The crane's box girder has webs 810 mm high and only 6 mm thick. Under load their upper part is compressed and could buckle, so each web needs a stiffening member along its inside.

Take the underside of the top plate and the web's inner face as datum. Diaphragms stand every 1,500 mm along the girder. Each has a notch for the member, from 190 to 250 mm below the top plate and 50 mm deep from the web. The member must run unbroken through all but the last one at each end, 9,750 mm from midspan, and leave room for paint and tolerance. It is welded to the web before the web goes on. The girder is 19,730 mm long inside its end covers; two lengths may meet at midspan, where they are butt-welded to each other. The inside is closed. We need 1,200 lengths a year.

What counts here is stiffness against the web bowing, per kilogram, inside a notch of 60 × 50 mm. A flat bar 40 × 4 on edge has 85,000 mm⁴ about the web's face. An angle 40 × 40 × 4, welded by the toe of one leg, puts its other leg 36 to 40 mm away from the web and reaches 293,000 mm⁴, more than three times as much, for 1.9 times the weight. That is 1.8 times the stiffness per kilogram. It leaves 10 mm free above, below and beside it in the notch.

Rolled angle in S355 only has to be sawn to length, with no holes and no bends. Each piece is 9,600 mm long. Two of them meet at midspan and cover 19.2 m of the girder, ending 265 mm short of each end cover.

The model, in CadQuery:

```python
"""Web stiffener.

The origin is the angle's outer corner at half its length, 200 below the top plate and 40 from the web's inner face.
x points down, y toward the web, and z runs along the girder.
"""

import cadquery as cq

STIFFENER = 40
STIFFENER_T = 4
STIFFENER_L = 9600


def angle_section(leg, wall):
    return [(0, 0), (leg, 0), (leg, wall), (wall, wall), (wall, leg), (0, leg)]


result = (
    cq.Workplane("XY")
    .polyline(angle_section(STIFFENER, STIFFENER_T))
    .close()
    .extrude(STIFFENER_L / 2, both=True)
)
```
